Structural part for a robot's left shins, three a year. It joins knee servo, knee pivot and foot. Axes from the knee: x down the shin, y rearward along the knee axis, z inboard.

- Servo case: x −10.1 to 30.3, z ±10, back at y = 19.3. It stands on four posts ending at y = 20.1, with M3 threads at x = −14.65 and 34.85, z = ±5.
- Pivot: your part carries the axle of a 3 mm bore bearing whose inner ring starts at y = 23.5; a loose spacer fills the gap. The thigh's fork holds the bearing; the inner faces of its arms lie at y = ±24.
- Foot: flat top at x = 87, sole at x = 112, centred on y = 6, z = 0. Two 2.9 mm screws at z = 5, y = −1 and 13, driven from above. A sensor tail, 6.4 wide, rises at z = −6.8, and its 1 mm wires run up past the servo.

The knee folds 135° inboard, and a thigh bar passes 28 mm from its axis. Loads: 9.5 N walking, 1 N m at stall, roughly 3.3 N m in a fall.

Three faces are needed: one behind the servo, one across the foot, and something joining them that leaves the inboard side open for folding. One sheet bent twice gives all three. I use 1.5 mm 5052, laser-cut, folded and anodised, which needs no tooling for three pieces.

The web lies outboard at z = −12, which leaves 2 mm beside the servo for the foot's wires. The rear flange takes the posts in 3.4 mm holes. Behind it 2.4 mm remain to the fork's arm, enough for M3 button heads but not for cap heads. Only 0.8 mm is free behind the servo, so no screw head fits there; the axle is a self-clinching M3 stud, its head flush with the inner face. A 24 × 12 mm slot lightens the flange and cools the motor.

Below the servo the flange continues as a lip, 10 mm deep tapering to 7, which stiffens the web against a fall. I estimate that web and lip yield near 7 N m, still to be tested. The foot tab has two 3.4 mm holes and an 8 × 3.5 mm slot for the tail. A fall sets the slot's length: 3.3 N m at the knee is 29 N sideways at the sole, which puts 0.76 N m on the tab 26 mm above; as much force along the shin, 6 mm from the slot, adds 0.18 N m, which makes 0.94 N m. A 16 mm slot would leave 10.6 of 26.6 mm, which yield at about 0.77 N m (10.6 × 1.5² / 6 × 193 MPa), too little. Through 8 mm the 6.4 mm tail still passes, and the 18.6 mm left yield at about 1.35 N m. The top corner sweeps 23 mm from the axis, inside the 28 mm.

The part in CadQuery (millimetres):

```python
"""Left shin plate."""

import math

import cadquery as cq

SHIN = 92  # knee to the centre of the foot's ball
FOOT_Y = 6  # the foot lies behind the middle of the forks
SERVO_L = 40.4
SERVO_AXIS = 10.1  # output from the nearer end of the case
SERVO_MID = SERVO_L / 2 - SERVO_AXIS
EAR_PITCH, EAR_ROWS = 49.5, 10
EAR_HOLES = [(SERVO_MID + a * EAR_PITCH / 2, b * EAR_ROWS / 2) for a in (-1, 1) for b in (-1, 1)]
HORN_TOP = 16.6
M3 = 3
M3_FREE = 3.4
SHEET, BEND_R = 1.5, 1.5
BEND_OUT = BEND_R + SHEET
SPAN = 48  # between the arms
EAR_Y = HORN_TOP - SPAN / 2
POST_L = 27.5
PLATE_Y = EAR_Y + POST_L  # inner face of a back plate
PLATE_W, PLATE_TOP, PLATE_R = 22, 18.5, 3
VENT_AT, VENT = 18, (24, 12)  # lightens a back plate and cools the servo's motor
STUD_L = 12
STUD_HEAD_D, STUD_HEAD_T = 4.6, 0.3  # flush with the plate's inner face; the lock nut draws it against the sheet
STUD_RIBS, STUD_RIB_R, STUD_RIB_W, STUD_RIB_H = 12, 2.2, 0.3, 0.1  # under the head, out to that radius: they keep the stud from turning
STUD_NECK_D, STUD_NECK_ROOT, STUD_NECK_TOP = 2.3, 0.5, 1.3  # it takes the metal that the head displaces, which locks behind the collar
WEB_Z = 12  # inner face of the shin's web, outboard of the knee
WEB_FRONT, WEB_TIP = -12, 11
WEB_SHOULDER, FLANGE_END, BEND_RELIEF = 34, 41, 2  # down from the knee
WEB_BACK = PLATE_Y - BEND_R  # where the flange's bend starts
LIP_ROOT, LIP_TIP = 10, 7  # the flange runs on to the foot, so deep; web and lip yield near 7 N m, and a fall asks 3.3
SKIRT = 5  # the foot reaches this far above the ball's centre
TAB_X = SHIN - SKIRT
TAB_FRONT, TAB_REAR = FOOT_Y - 15, WEB_BACK - 1
LIP_END = TAB_X - BEND_OUT - BEND_RELIEF
FOOT_SCREWS = [(-5, -7), (-5, 7)]  # outboard and rearward of the ball's centre
TAIL_AT, TAIL_SLOT = 6, (3.5, 8)  # just passes the 6.4 wide tail; the tab beside it yields near 1.35 N m, and a fall asks 0.94


def bent_leg(workplane, corner, end):
    """Section of a flange that leaves the shin's web round a bend and runs inboard to end."""
    centre, diagonal = WEB_Z - BEND_R, math.sqrt(0.5)
    return (
        workplane.moveTo(corner, centre + BEND_R)
        .threePointArc((corner + BEND_R * diagonal, centre + BEND_R * diagonal), (corner + BEND_R, centre))
        .lineTo(corner + BEND_R, end)
        .lineTo(corner + BEND_OUT, end)
        .lineTo(corner + BEND_OUT, centre)
        .threePointArc((corner + BEND_OUT * diagonal, centre + BEND_OUT * diagonal), (corner, centre + BEND_OUT))
        .close()
    )


def web_outline():
    """From the top of the flange's bend round the front edge and the tab's bend to the relief at the flange's lower end."""
    toe = TAB_X - BEND_OUT
    return [(-PLATE_TOP, WEB_BACK), (-PLATE_TOP, WEB_TIP), (WEB_SHOULDER, WEB_FRONT), (FLANGE_END, WEB_FRONT), (toe, TAB_FRONT),
            (toe, TAB_REAR), (LIP_END, TAB_REAR), (LIP_END, WEB_BACK)]


def make_flange():
    """Along the shin and outboard, as far as the bend: wide behind the servo, and a tapering lip below it."""
    inboard, face, bend = -PLATE_W / 2, WEB_Z + SHEET, WEB_Z - BEND_R
    return (
        cq.Workplane("XZ", origin=(0, PLATE_Y, 0))
        .polyline([(-PLATE_TOP, bend), (-PLATE_TOP, inboard), (FLANGE_END, inboard), (FLANGE_END, face - LIP_ROOT),
                   (LIP_END, face - LIP_TIP), (LIP_END, bend)])
        .close()
        .extrude(-SHEET)
        .edges("|Y")
        .filter(lambda e: e.Center().z < bend - 1)
        .fillet(PLATE_R)
        .copyWorkplane(cq.Workplane("XZ", origin=(0, PLATE_Y, 0)))
        .pushPoints(EAR_HOLES)
        .circle(M3_FREE / 2)
        .pushPoints([(VENT_AT, 0)])
        .slot2D(*VENT)
        .cutBlind(-SHEET)
    )


def make_shin_sheet():
    """A web outboard of the knee servo, a flange behind it for the posts and the stud, and a tab for the foot."""
    web = cq.Workplane("XY", origin=(0, 0, WEB_Z)).polyline(web_outline()).close().extrude(SHEET)
    tab = (
        bent_leg(cq.Workplane("XZ", origin=(0, TAB_REAR, 0)), TAB_X - BEND_OUT, -PLATE_W / 2)
        .extrude(TAB_REAR - TAB_FRONT)
        .edges("|X and <Z")
        .fillet(PLATE_R)
        .copyWorkplane(cq.Workplane("YZ", origin=(TAB_X, 0, 0)))
        .pushPoints([(FOOT_Y + back, out) for out, back in FOOT_SCREWS])
        .circle(M3_FREE / 2)
        .pushPoints([(FOOT_Y, TAIL_AT)])
        .slot2D(TAIL_SLOT[1], TAIL_SLOT[0])
        .cutBlind(-SHEET)
    )
    corner = (
        bent_leg(cq.Workplane("YZ", origin=(-PLATE_TOP, 0, 0)), WEB_BACK, WEB_Z - BEND_R - 1)
        .extrude(PLATE_TOP + LIP_END)
    )
    return web.union(tab).union(corner).union(make_flange())


def make_right_shin_plate():
    """The plate once its stud is pressed in: head and ribs have sunk into the sheet, whose metal fills the stud's neck."""
    stud = make_stud().rotate((0, 0, 0), (1, 0, 0), -90).translate((0, PLATE_Y, 0))
    return make_shin_sheet().cut(stud)


def make_stud():
    """The top of its head is z = 0. Ribs, neck and collar follow, all within the sheet, and then the thread."""
    head, neck, shank = STUD_HEAD_D / 2, STUD_NECK_D / 2, M3 / 2
    stud = (
        cq.Workplane("XZ")
        .polyline([(0, 0), (head, 0), (head, STUD_HEAD_T), (shank, STUD_HEAD_T), (neck, STUD_NECK_ROOT), (neck, STUD_NECK_TOP),
                   (shank, STUD_NECK_TOP), (shank, STUD_L), (0, STUD_L)])
        .close()
        .revolve(360, (0, 0, 0), (0, 1, 0))
    )
    # each bar makes two opposite ribs
    bar = cq.Workplane("XY").box(2 * STUD_RIB_R, STUD_RIB_W, STUD_HEAD_T + STUD_RIB_H, centered=(True, True, False))
    for i in range(STUD_RIBS // 2):
        stud = stud.union(bar.rotate((0, 0, 0), (0, 0, 1), (i + 0.5) * 360 / STUD_RIBS))
    return stud


right = make_right_shin_plate()

result = right.mirror("XY")
```
